- Trails behind a robot vacuum's roller and stops dirt from slipping away under the machine.
- Origin: robot's centre on the floor; y rearward, z up; the mouth is centred on x 2.7; mm.
- Mouth: 153.4 wide.
- Held between a strip below, top at z 5.2, from y 51.5 back, and a seat above at z 6.2, which ends at a wall at y 65.9.
- The strip's four round collars, 6.6 across, pass through the gap at y 62, x 2.7 ± 19.25 and ± 57.75.
- Two cord guards, 2.8 wide, up to z 4.0, run forward under the mouth at x 2.7 ± 22.7.
- The head that carries it floats: it stands on the roller's bristles, whose tips are at z 0, and can sink 1.4 at the roller.
- It must touch the floor lightly, bend over grit and carpet, and spring back.
- Wears, so owners replace it with a screwdriver. 100,000 a year.

It has to drag on the floor for hours and still stand up again, which calls for natural rubber. A strip cut from flat sheet would have no standing lip, so it is compression moulded.

The gap for the flat part is 1.0 mm high. The collars fix it, so that the rubber is squeezed by 0.2 mm however hard someone turns the screws. Round a plain flat part, 1.2 mm thick, they could not seat. Rubber keeps its volume: 0.2 mm over some 1,900 mm² is 380 mm³, and the room behind the piece, at its ends and round the collars takes only about 115. The rest would have to push the lip 1.7 mm toward the roller, and friction on both faces resists that until the strip bows or the screws strip their holes. So the flat part is 0.8 mm thick, with two beads along its top, 1 mm wide and 0.4 mm high, at y 54 and 57. Only the beads are squeezed by 0.2 mm. That moves some 60 mm³, and the 0.2 mm left free above the rest of the flat part has room for over 300. Moulded rubber can come out 0.15 mm too thick; at 0.95 mm the flat part still clears the seat. Four slots, 7 mm wide and open to the rear, fit round the collars and locate the piece.

From the front edge a lip about 1 mm thick hangs 5.2 mm down and leans forward toward the roller. Its tip ends at z 0.02, a hair above the floor, and comes down onto it as the bristles give under the floating head, so it seals without adding much drag.

Two notches, 3.6 mm wide, clear the cord guards. At 152.2 mm long it keeps 0.6 mm from each end of the mouth, and does not rub there when it bends.

The part in FreeCAD (millimetres):

```python
"""Scraper."""

import FreeCAD as App
import Part
from FreeCAD import Vector

SIDES = (1, -1)  # left, right
GUARD_Z = 2.7
MOUTH_X = (-74, 79.4)
ROLLER_X = 2.7
CLAMP_SCREWS = [(ROLLER_X + 38.5 * k, 62) for k in (-1.5, -0.5, 0.5, 1.5)]
CLAMP_Y = (51.5, 65.7)
CLAMP_Z = 5.2
CORD_TEETH = 22.7

SCRAPER_T = 0.8  # less than the gap, so that only the beads are squeezed
SCRAPER_BEADS, BEAD_W, BEAD_H = (57, 54), 1, 0.4  # from the rear
CLAMP_COLLAR_D = 6.6


def scraper_section():
    """From the lip's tip round to its crest, as (y, z)."""
    y0, y1, z = CLAMP_Y[0], CLAMP_Y[1] - 0.2, CLAMP_Z
    top = z + SCRAPER_T
    beads = [(y + s * BEAD_W / 2, top + h) for y in SCRAPER_BEADS for s, h in ((1, 0), (1, BEAD_H), (-1, BEAD_H), (-1, 0))]
    return [(y0 - 1.8, 0.02), (y0 - 0.9, 0.02), (y0 - 0.1, z), (y1, z), (y1, top), *beads, (y0 - 1, top)]


y0, y1, z = CLAMP_Y[0], CLAMP_Y[1] - 0.2, CLAMP_Z
half = (MOUTH_X[1] - MOUTH_X[0]) / 2 - 0.6
points = [Vector(ROLLER_X - half, y, h) for y, h in scraper_section()]
scraper = Part.Face(Part.makePolygon(points + points[:1])).extrude(Vector(2 * half, 0, 0))

# slots for the clamp screws' collars, open to the rear
r = CLAMP_COLLAR_D / 2 + 0.2
for x, y in CLAMP_SCREWS:
    slot = Part.makeCylinder(r, SCRAPER_T, Vector(x, y, z))
    slot = slot.fuse(Part.makeBox(2 * r, y1 + 1 - y, SCRAPER_T, Vector(x - r, y, z)))
    scraper = scraper.cut(slot)

# notches in the lip for the cord teeth
for s in SIDES:
    corner = Vector(ROLLER_X + s * CORD_TEETH - 3.6 / 2, y0 - 1 - 3 / 2, 0)
    scraper = scraper.cut(Part.makeBox(3.6, 3, GUARD_Z + 1.5, corner))

result = scraper.removeSplitter()
Part.show(result)
```
